- One side of the arm that joins a float to a pool cleaner. The arm swings on the cleaner, and the float turns on the arm.
- Datum: the arm's pivot, in the middle plane between its two sides.
- Pivot: a blind hole in a plastic collar, 3.8 mm in diameter, its mouth 26 mm from the middle plane and its floor at 21.1.
- Float: the same hole, 127 mm from the pivot.
- A spacer ring, 1.2 mm thick, lies on the float's face.
- A round cross bar, 58.5 mm long, is welded to the leg's inner side 69 mm from the pivot, and keeps the leg in its holes.
- Stop lugs on the collar meet the leg 9 to 17.5 mm from the pivot, out to 32.75 mm from the middle plane.
- The float lifts 1.4 N. Someone may pick up the wet cleaner by it: 22 N, shared by two sides. The arm then lies against the stop lugs, and the pull comes at about 45° to it.
- Chlorinated water. 100,000 a year.

Two holes facing outward and a straight run between them describe a bent wire, so that is what I use: 3.5 mm stainless steel 316, for the chlorine. About 143 mm of it, with two bends in one plane, makes the leg.

The straight part lies 31 mm from the middle plane. That sets its inner side at 29.25 mm, where the cross bar ends, and brings it over the stop lugs. Both ends turn inward and reach to 21.5 mm, so they sit 4.5 mm deep in the holes and stay 0.4 mm off the floors. The 0.3 mm of play in diameter lets them turn wet.

The bends have a 4 mm radius and start 27 mm out, clear of the holes' mouths. The tips are chamfered by 0.5 mm to find the holes.

With 11 N on this side, the lever from leg to hole at the float is about 7 mm: 80 N mm on a section modulus of 4.2 mm³ is 19 MPa.

The leg is worst off at the stop lugs. At 45°, 7.8 N of the 11 N pulls across it, 110 mm beyond the lugs' outer end: 850 N mm, or about 200 MPa. Annealed 316 may yield at 205 MPa, which leaves nothing in hand, so the wire must be ordered soft-drawn, with a proof stress of at least 310 MPa. It still takes these bends. The weld anneals it at the cross bar, but there the stress is only 110 MPa.

CAD program (CadQuery, mm):

```python
"""Float leg. Its origin is on the pivot, in the middle plane; the float lies along X."""

import cadquery as cq

LEAD_IN = 0.5
ARM_LENGTH = 127
LEG_Y = 31
WIRE_D = 3.5
WIRE_BEND_R = 4
STUB_TIP_Y = 21.5

# the wire's middle, from the tip in the collar to the tip in the float
path = (
    cq.Workplane("XY")
    .moveTo(0, STUB_TIP_Y)
    .lineTo(0, LEG_Y - WIRE_BEND_R)
    .tangentArcPoint((WIRE_BEND_R, LEG_Y), relative=False)
    .lineTo(ARM_LENGTH - WIRE_BEND_R, LEG_Y)
    .tangentArcPoint((ARM_LENGTH, LEG_Y - WIRE_BEND_R), relative=False)
    .lineTo(ARM_LENGTH, STUB_TIP_Y)
)

leg = (
    cq.Workplane("XZ", origin=(0, STUB_TIP_Y, 0))
    .circle(WIRE_D / 2)
    .sweep(path)
    .faces("<Y")
    .edges()
    .chamfer(LEAD_IN)
)

result = leg
```
